Design the hollow spindle that turns a robot's tool flange. Heights count upward from the flange joint.

Two bearings, 50 mm bore and 7 mm wide, have their inner rings at 3 to 10 mm and 18 to 25 mm. The flange clamps them from below and is held by eight M3 screws on a 41.5 mm circle. A 17-tooth pinion, module 0.8, drives the spindle; its axis is 42 mm away and its teeth span 27.5 to 39.5 mm.

A thin anti-play wheel, 40.04 mm bore and 3 mm thick, lies at 36 to 39 mm under a circlip for 40 mm. Six springs, 4 mm thick and 14 mm long when free, lie half below it on a 28 mm radius. Wound to 10 mm, each presses with 34 N. A seal for a 40 mm shaft runs at 41.5 to 45.5 mm. A 32 mm cable bush passes right through, its collar resting at 48 mm.

Peak torque is 30 N m at up to 105 rpm. Yearly need: 1,200.

The 42 mm centre distance fixes the wheel: 2 × 42 / 0.8 − 17 = 88 teeth. I cut them on the spindle itself, since a separate ring would need a joint that could work loose and add play.

The springs brace the two wheels against the pinion with 6 × 34 × 0.028 = 5.7 N m, which the spindle's teeth carry on top of the 30 N m in one direction. The tooth force is then 35.7 / 0.0352 = 1,010 N. Over 8 mm of face that bends the teeth at about 360 MPa (form factor 0.44), so I use 16MnCr5, case-hardened. The part is turned from tube and hobbed. The bearing seat and the seal's track are ground after hardening.

The 50 mm seat ends at a 54 mm shoulder, which the upper bearing is clamped against. In a plain corner a grinding wheel leaves a radius, and one larger than the ring's 0.3 mm chamfer holds the bearing off the shoulder. So a relief 1.5 mm wide and 0.2 mm deep is turned into the seat there before hardening, and the seat still carries 5.5 of the ring's 7 mm. The bore is 32 mm for the bush, which leaves a 9 mm wall for the M3 threads. Above the gear the neck is 40 mm, with 4 mm of wall and 2.75 mm under the circlip groove.

Six pockets, 2.05 mm deep, hold the lower halves of the springs. A reamed 3 mm hole takes a setting pin while the anti-play wheel is wound.

CAD program (CadQuery, mm):

```python
"""The tool flange's spindle. The flange joint lies at z = -88, so a height in the brief is z + 88."""

import math
import cadquery as cq

LEAD_IN = 0.5
BACKLASH = 0.06
DRILL_POINT = math.tan(math.radians(20))  # height over radius of a 140 degree point


def polar(r, angle):
    return r * math.cos(math.radians(angle)), r * math.sin(math.radians(angle))


def spun(profile):
    """A body of revolution about the z axis, from corners (radius, height)."""
    return cq.Workplane("XZ").polyline(profile).close().revolve(360, (0, 0, 0), (0, 1, 0))


def flank(module, teeth, backlash):
    """One flank of a 20 degree involute tooth, root to tip: radius and half angle."""
    pitch, alpha = module * teeth / 2, math.radians(20)
    base, root, tip = pitch * math.cos(alpha), pitch - 1.25 * module, pitch + module
    half = (math.pi * module / 2 - backlash) / (2 * pitch) + math.tan(alpha) - alpha
    rolls = [(r, math.acos(base / r)) for r in (root, (2 * root + tip) / 3, tip)]
    return [(r, math.degrees(half - math.tan(a) + a)) for r, a in rolls]


def tooth_gaps(module, teeth, z0, z1):
    """The gaps of a spur gear; a tooth stands on +x."""
    sides = flank(module, teeth, BACKLASH)
    right = [polar(r, a) for r, a in sides]
    left = [polar(r, 360 / teeth - a) for r, a in sides]
    gap = (
        cq.Workplane("XY", origin=(0, 0, z0))
        .moveTo(*right[0])
        .threePointArc(right[1], right[2])
        .lineTo(1.1 * right[2][0], 1.1 * right[2][1])
        .lineTo(1.1 * left[2][0], 1.1 * left[2][1])
        .lineTo(*left[2])
        .threePointArc(left[1], left[0])
        .close()
        .extrude(z1 - z0)
        .val()
    )
    return cq.Workplane("XY").polarArray(0, 0, 360, teeth).eachpoint(lambda loc: gap.moved(loc))


J6_TOP = -40
J6_MODULE = 0.8
J6_RING_TEETH = 88
J6_RING_FACE = (-60, -52)
SCISSOR_FACE = (-52, -49)
WRIST_BORE = 32
SPINDLE_END = -88

BORE_R = WRIST_BORE / 2
RING_R = J6_MODULE * (J6_RING_TEETH + 2) / 2

# The bearing seat ends in a grinding relief, 1.5 wide and 0.2 deep, so that the upper bearing goes home on its shoulder.
J6_SPINDLE = [
    (BORE_R, SPINDLE_END + LEAD_IN),
    (BORE_R + LEAD_IN, SPINDLE_END),
    (25 - LEAD_IN, SPINDLE_END),
    (25, SPINDLE_END + LEAD_IN),
    (25, -64.5),
    (24.8, -64.5),
    (24.8, -63),
    (27 - LEAD_IN, -63),
    (27, -63 + LEAD_IN),
    (27, J6_RING_FACE[0]),
    (RING_R - LEAD_IN, J6_RING_FACE[0]),
    (RING_R, J6_RING_FACE[0] + LEAD_IN),
    (RING_R, J6_RING_FACE[1] - LEAD_IN),
    (RING_R - LEAD_IN, J6_RING_FACE[1]),
    (20, J6_RING_FACE[1]),
    (20, J6_TOP - LEAD_IN),
    (20 - LEAD_IN, J6_TOP),
    (BORE_R + LEAD_IN, J6_TOP),
    (BORE_R, J6_TOP - LEAD_IN),
]

FLANGE_PCD, FLANGE_SCREWS = 41.5, 8
THREAD_D, THREAD_DRILL = 3, 2.5
THREAD_LENGTH, THREAD_DEPTH = 8.7, 9.7

SPRING_D, SPRING_FITTED = 4, 10
SPRING_FREE, SPRING_TRACK, SPRING_COUNT = 14, 28, 6
SCISSOR_CIRCLIP = (37.5, 1.85)  # DIN 471 for 40: groove diameter and width

spindle = spun(J6_SPINDLE)
spindle = spindle.cut(tooth_gaps(J6_MODULE, J6_RING_TEETH, *J6_RING_FACE))

# circlip groove
groove = (
    cq.Workplane("XY", origin=(0, 0, SCISSOR_FACE[1]))
    .circle(20.5)
    .circle(SCISSOR_CIRCLIP[0] / 2)
    .extrude(SCISSOR_CIRCLIP[1])
)
spindle = spindle.cut(groove)

# flange threads
thread = spun([
    (0, SPINDLE_END),
    (THREAD_D / 2, SPINDLE_END),
    (THREAD_D / 2, SPINDLE_END + THREAD_LENGTH),
    (THREAD_DRILL / 2, SPINDLE_END + THREAD_LENGTH),
    (THREAD_DRILL / 2, SPINDLE_END + THREAD_DEPTH),
    (0, SPINDLE_END + THREAD_DEPTH + THREAD_DRILL / 2 * DRILL_POINT),
]).val()
threads = (
    cq.Workplane("XY")
    .polarArray(FLANGE_PCD / 2, 22.5, 360, FLANGE_SCREWS)
    .eachpoint(lambda loc: thread.moved(loc))
)
spindle = spindle.cut(threads)

# Each spring pocket takes half a spring, and bears on one end of it.
pocket_depth = SPRING_D / 2 + 0.05
pocket_length = SPRING_FREE + 1
pocket = (
    cq.Workplane("XY", origin=(SPRING_TRACK, (pocket_length - SPRING_FITTED) / 2, SCISSOR_FACE[0] - pocket_depth))
    .rect(6, pocket_length)
    .extrude(pocket_depth)
    .edges("|Z")
    .fillet(1)
    .val()
)
pockets = cq.Workplane("XY").polarArray(0, 0, 360, SPRING_COUNT).eachpoint(lambda loc: pocket.moved(loc))
spindle = spindle.cut(pockets)

# setting hole
setting_hole = spun([(0, 0), (1.5, 0), (1.5, -6), (0, -6 - 1.5 * DRILL_POINT)])
spindle = spindle.cut(setting_hole.translate((0, SPRING_TRACK, SCISSOR_FACE[0])))

result = spindle
```
